- A spacer in a small pump drive: it stands on a moving yoke and carries the ball nut that lifts it.
- Ball nut: flange 36 mm across and 5 mm thick, seated on the post, with its body upward. It reaches 28 mm above that seat and touches a fixed top plate at the end of the stroke.
- Two guide bushes hang 37 mm below the same top plate, 45 mm either side of the axis. They must never touch the yoke.
- Ball screw: 10 mm, passes down through the post.
- Four M4 x 25 screws on a 19.8 mm square hold flange and post to the yoke, and need 6 mm of thread there.
- Axial load 900 N, both ways.
- 200 a year, lightly greased surroundings.

Without a spacer the bushes would hit the yoke 37 - 28 = 9 mm before the nut reaches its stop. The screws give the other limit: 25 mm less 5 for the flange and 6 for the thread leaves 14. I use all 14 mm, so the bushes stay 5 mm clear.

It is a round piece, so I turn it from 6061-T6 bar, both faces square to the bore, then drill the four screw holes. The outside is 38 mm, 1 mm beyond the flange all round. That leaves 2.7 mm of metal outside the 4.5 mm holes.

The 12 mm bore gives the ball screw 1 mm of air on each side. About 960 mm² of section remains, so 900 N causes only 1 MPa; stiffness and squareness matter here, not strength. Anodising finishes it.

The part in CadQuery (millimetres):

```python
"""Nut post."""

import cadquery as cq

BALL_NUT_HOLES, BALL_NUT_SCREW = 19.8, 4
POST_D, POST_H, SCREW_WAY = 38, 14, 12
CLEARANCE = {4: 4.5}

post = (
    cq.Workplane("XY")
    .circle(POST_D / 2)
    .circle(SCREW_WAY / 2)
    .extrude(POST_H)
    .faces(">Z")
    .workplane(origin=(0, 0, POST_H))
    .rarray(BALL_NUT_HOLES, BALL_NUT_HOLES, 2, 2)
    .hole(CLEARANCE[BALL_NUT_SCREW])
)

result = post
```
